Plunger rod for a dental cartridge syringe; 8,000 a year. It carries the thumb's push and pull to a harpoon that works the cartridge's stopper. Datum: the rear face of the guide cap, z = 0, forward positive.

- Guides: two 5.5 mm bores, in the cap and in a sliding sleeve. The rod must slide by its own weight and turn freely.
- Thumb socket, on the rear end: M4 x 0.5 thread 6.3 mm deep. Its front face is 6.5 mm across, seats against the rod and meets z = 0 at the end of the stroke.
- Harpoon, on the front end: M3 x 0.5 screw 5 mm long, under a collar 6.2 mm across and 1.5 thick. A 5.2 mm spear stands in front.
- The stopper starts at about z = 31.5 and must be pushed 48 mm by the collar. The spear must stay 2 mm short of z = 93.
- 50 N either way, no yield at 75 N.
- Steam at 136 °C, dry heat at 180 °C, no lubricant.

The stroke sets the length. The collar's front must reach 31.5 + 48 = 79.5 mm, so the rod must be at least 78 mm long. I make it 79 mm, which puts the spear's point at 85.7, well short of the limit.

The rod slides bare in its guides, so a coat that could wear is unwelcome. I use 303 stainless bright bar, with the ends turned and the outside ground centreless, then passivated. Grinding wants one diameter from end to end: 5.42 mm, which leaves 0.08 mm of play.

The rear has an M4 stud 5 mm long with a 3.2 mm neck, so the socket seats on the rod's shoulder. At 75 N the neck sees 75 / 8.0 = 9 MPa. The front is tapped M3, 1.3 mm past the screw's tip, and drilled 0.8 mm further for the tap. About 1.2 mm of wall remains round the thread. Both ends have 0.2 mm chamfers.

The model, in FreeCAD:

```python
"""Rod."""

from math import radians, tan
import FreeCAD as App
import Part
from FreeCAD import Vector

DRILL_POINT = 140
PITCH = 0.5  # of all threads inside the syringe
RELIEF_L = 1  # neck between a thread and its shoulder
TAP_LEAD, TAP_ROOM = 1.3, 0.8  # a tap goes this far past the screw's tip, and the hole this far past the tap
GUIDE_D = 5.5  # reamed in cap and bearing; the rod's play comes off the rod
ROD_D, ROD_L, ROD_CHAMFER = GUIDE_D - 0.08, 79, 0.2
STUD_D, STUD_L, STUD_NECK_D = 4, 5, 3.2  # M4 x 0.5, into the socket
SHANK_D = 3
SHANK_L = 5


def cone(d, angle=DRILL_POINT):
    """Height of a cone of this diameter and included angle."""
    return d / 2 / tan(radians(angle / 2))


def half(*corners):
    """Half section of a round piece, from corners (diameter, z)."""
    points = [Vector(d / 2, 0, z) for d, z in corners]
    return Part.Face(Part.makePolygon(points + points[:1]))


def tapped(d, screw_l, mouth):
    """Corners of a blind tapped hole that runs down from z = mouth."""
    thread = mouth - screw_l - TAP_LEAD
    hole = thread - TAP_ROOM
    return (d, mouth), (d, thread), (d - PITCH, thread), (d - PITCH, hole), (0, hole - cone(d - PITCH))


def stud(d, length, neck_d):
    """Corners of a threaded stud that hangs from z = 0, with its chamfer and neck."""
    return (0, -length), (neck_d, -length), (d, (d - neck_d) / 2 - length), (d, -RELIEF_L), (neck_d, -RELIEF_L), (neck_d, 0)


rod = half(
    *stud(STUD_D, STUD_L, STUD_NECK_D),
    (ROD_D - 2 * ROD_CHAMFER, 0),
    (ROD_D, ROD_CHAMFER),
    (ROD_D, ROD_L - ROD_CHAMFER),
    (ROD_D - 2 * ROD_CHAMFER, ROD_L),
    *tapped(SHANK_D, SHANK_L, ROD_L),
).revolve(Vector(0, 0, 0), Vector(0, 0, 1), 360)

result = rod
Part.show(result)
```
